This part links a locket to the wearer's neck chain, and is the piece most seen after the locket itself.

- It hangs in a fixed ring of 1.3 mm wire with a 2.1 mm hole that runs from front to back. The ring is already closed and soldered when this part is fitted. It must swing there in every direction and never come off.
- The chain runs through it sideways, so that the locket lies flat. The chain's end ring, 3 mm across, has to pass.
- It may reach at most 10 mm beyond the point where it bears on the ring.
- The chain parts at 20 N; the part should stand that without opening or staying bent.
- No torch heat near the finished joint of the ring. Polishing and silver plating follow. No nickel, no sharp edges on the skin.
- 20,000 a year.

It must be narrow where it swings and broad where the chain lies. A long diamond of 0.4 mm brass C260 strip, bent double to a teardrop, gives both without waste of weight.

The crown is bent to 2.35 mm outside radius, so it is 3.9 mm clear and the 3 mm ring passes. It is nearly 6 mm wide there and slightly hollow across. The sides taper to a parallel neck of 1.4 mm. With both tips lapped it is 0.8 mm thick, 1.6 mm across the corners, and turns in the 2.1 mm hole.

The strip is hooked in open and closed through the ring. One leg is bent a little shorter, so that its tip laps inside the other for 2 mm. A laser welds the lap. A torch would soften the strip and the ring's joint.

Each leg carries 10 N on 0.56 mm², only 18 MPa. Bending just outside the lap adds far more, so the strip must keep its cold-worked hardness. A pull test has to prove it.

The part in CadQuery (millimetres):

```python
"""Bail. A teardrop of strip, hollow across; its tips lap at the origin and its crown lies toward -x."""

from math import cos, radians, sin, sqrt
import cadquery as cq

SHEET = 0.4
BAIL_CROWN_R = 2.35
BAIL_LEG_R = 16
BAIL_LEG_TURN = 17
BAIL_TIP_R = 0.75
BAIL_HOLLOW_R = 13
BAIL_W, BAIL_MID_W = 5.8, 4.1
BAIL_TIP_W = 1.4
BAIL_UNDER_TURN = 15.5  # the lower leg is shorter: its tip laps inside the upper one
BAIL_LAP = 2  # the tips are laser welded over this length, and drawn as one
BAIL_L = BAIL_CROWN_R + BAIL_TIP_R + (BAIL_LEG_R - BAIL_TIP_R) * sin(radians(BAIL_LEG_TURN))


def bail_plan():
    """The bail's outline in plan, from the crown to the tips and back."""
    return (
        cq.Workplane("XY")
        .moveTo(-BAIL_L - SHEET, BAIL_W / 2)
        .threePointArc((-BAIL_L / 2, BAIL_MID_W / 2), (-2 * SHEET, BAIL_TIP_W / 2))
        .lineTo(BAIL_LAP, BAIL_TIP_W / 2)
        .lineTo(BAIL_LAP, -BAIL_TIP_W / 2)
        .lineTo(-2 * SHEET, -BAIL_TIP_W / 2)
        .threePointArc((-BAIL_L / 2, -BAIL_MID_W / 2), (-BAIL_L - SHEET, -BAIL_W / 2))
        .close()
    )


def bail_strip(turn):
    """Half the bail, from the middle of the crown over the upper leg to its tip."""
    t = radians(turn)
    crown = (-BAIL_L + BAIL_CROWN_R, BAIL_CROWN_R)
    leg = (crown[0] + BAIL_LEG_R * sin(t), crown[1] - BAIL_LEG_R * (1 - cos(t)))
    tip = (leg[0] + BAIL_TIP_R * (1 - sin(t)), leg[1] - BAIL_TIP_R * cos(t))
    path = (
        cq.Workplane("XZ")
        .moveTo(-BAIL_L, 0)
        .threePointArc(
            (crown[0] - BAIL_CROWN_R * cos(radians(45)), BAIL_CROWN_R * sin(radians(45))), crown
        )
        .tangentArcPoint(leg, relative=False)
        .tangentArcPoint(tip, relative=False)
        .lineTo(tip[0], tip[1] - BAIL_LAP)
        .wire()
    )

    edge = (BAIL_W + SHEET) / 2
    hollow_x = -BAIL_L - BAIL_HOLLOW_R
    outer = hollow_x + sqrt(BAIL_HOLLOW_R**2 - edge**2)
    inner = hollow_x + sqrt((BAIL_HOLLOW_R + SHEET) ** 2 - edge**2)
    return (
        cq.Workplane("XY")
        .moveTo(outer, -edge)
        .threePointArc((-BAIL_L, 0), (outer, edge))
        .lineTo(inner, edge)
        .threePointArc((-BAIL_L + SHEET, 0), (inner, -edge))
        .close()
        .sweep(path, transition="transformed")
    )


result = (
    bail_strip(BAIL_LEG_TURN)
    .union(bail_strip(BAIL_UNDER_TURN).mirror("XY"))
    .intersect(bail_plan().extrude(BAIL_W, both=True))
)
```
